A robot arm's forearm spans 760 mm from elbow to wrist, and this part is its long member. Measure from the elbow axis. Two side plates with inner faces 50 mm apart grip it there, together with an insert that is made to fit inside and ends at 165. They are joined by M6 screws at 95 and 145, each 12 above and below the centreline, and 8 mm dowels at 87 and 153. The wrist's eye butts against its far end at 715; its shank fits inside and takes M6 screws from both sides at 672 and 698, on the centreline. The member may come no nearer than 70 to the elbow. Wrist, tool and load weigh 12 kg, and the elbow drive's peak is 430 N m. Every kilogram here burdens the shoulder drive. Resin may drip on it. Yearly number: 60.

Low weight and stiffness in every direction call for a closed section. A 50 × 50 × 3 mm square tube in 6061-T6 fits between the side plates and weighs under 1 kg. It is stock material, so the part is only sawn to 640 mm, from 75 to 715, and drilled in a jig.

The elbow's peak torque equals 566 N at the wrist. Where the insert ends, that bends the tube with 566 × 0.595 = 337 N m. Its section modulus of 8.2 cm³ keeps the stress at 41 MPa. The 12 kg load bends it by about 0.6 mm beyond the insert.

Holes go through both side walls: 6.6 mm for the screws and 8.02 mm, reamed at assembly, for the dowels, which carry the elbow's torque. No threads are cut in the thin wall, since the inserts take them. Powder coating lets resin be wiped off.

CAD program (FreeCAD, mm):

```python
"""Forearm."""

import FreeCAD as App
import Part
from FreeCAD import Vector

FORE_L = 760
FORE_TUBE = 50
FORE_WALL = 3
TUBE_FROM, TUBE_TO = 75, FORE_L - 45
FORK_SCREWS = [(x, z) for x in (95, 145) for z in (-12, 12)]
FORK_DOWELS = [(87, 0), (153, 0)]
EYE_SCREWS = [(-62, 0), (-88, 0)]


def shifted(points, by):
    return [(p[0] + by[0], p[1] + by[1]) for p in points]


CLEAR = {3: 3.4, 4: 4.5, 5: 5.5, 6: 6.6, 8: 9, 10: 11}


def square(size, start, end):
    return Part.makeBox(end - start, size, size, Vector(start, -size / 2, -size / 2))


def drill(d, start, end, points):
    return [Part.makeCylinder(d / 2, end - start, Vector(x, start, z), Vector(0, 1, 0))
            for x, z in points]


def tube(size, start, end, wall, radius):
    outer = square(size, start, end)
    corners = [e for e in outer.Edges if abs(e.BoundBox.XLength - (end - start)) < 0.01]
    outer = outer.makeFillet(radius, corners)
    return outer.cut(square(size - 2 * wall, start, end))


part = tube(FORE_TUBE, TUBE_FROM, TUBE_TO, FORE_WALL, 3)
holes = drill(CLEAR[6], -FORE_TUBE, FORE_TUBE, FORK_SCREWS + shifted(EYE_SCREWS, (FORE_L, 0)))
holes += drill(8.02, -FORE_TUBE, FORE_TUBE, FORK_DOWELS)

result = part.cut(holes)
Part.show(result)
```
